Two sheet-metal cabinets hang on the machine's towers, each at an upper and a lower cross tube. The cabinet is open at the back and 637 mm wide inside, with 1.5 mm steel walls. Please design the member that ties its two sides together and takes the fixing.

From the cabinet's middle, M8 screws come out of the tube's flat face at x = ±80, horizontally, with 8 mm of thread showing. The tube is 60 high. Wiring passes 15 mm in front of its face. Someone may lean on an open door, which is hinged at one side: allow 300 N outward on one member, all of it at the end on that side. The cabinet is coated after welding. Indoors, dry; 240 a year.

The screws come from behind, so the member itself has to be the nut. A flat bar across the full 637 mm does that and also keeps the open-backed cabinet square.

S235 welds to the walls and is coated with them, with the threads plugged so that the screws still go in. I take stock 40 × 8 bar, sawn to length, with two M8 holes tapped through at ±80. Eight millimetres takes all the thread that shows and stays inside the 15 mm before the wiring.

Leaning on the door bends the hinge-side end of the bar outward about its nearer screw: 300 N × 238 mm = 71 N m. Across the tapped hole, 32 × 8² / 6 = 341 mm³ is left, so the stress is about 210 MPa. That is below the steel's 235, with only about a tenth in hand. A bar 5 mm thick would reach about 540 there, and bend for good.

CAD program (CadQuery, mm):

```python
"""Strap."""

import cadquery as cq

NEAR, FAR = -1, 1
SIDES = (NEAR, FAR)
CAB_W = 640
CAB_T = 1.5
STRAP, STRAP_BOLT_X = (40, 8), 80


def make_strap():
    # The XZ workplane looks along -Y, so the strap's thickness is extruded backwards.
    return (
        cq.Workplane("XZ")
        .rect(CAB_W - 2 * CAB_T, STRAP[0])
        .pushPoints([(i * STRAP_BOLT_X, 0) for i in SIDES])
        .circle(8 / 2)
        .extrude(-STRAP[1])
    )


result = make_strap()
```
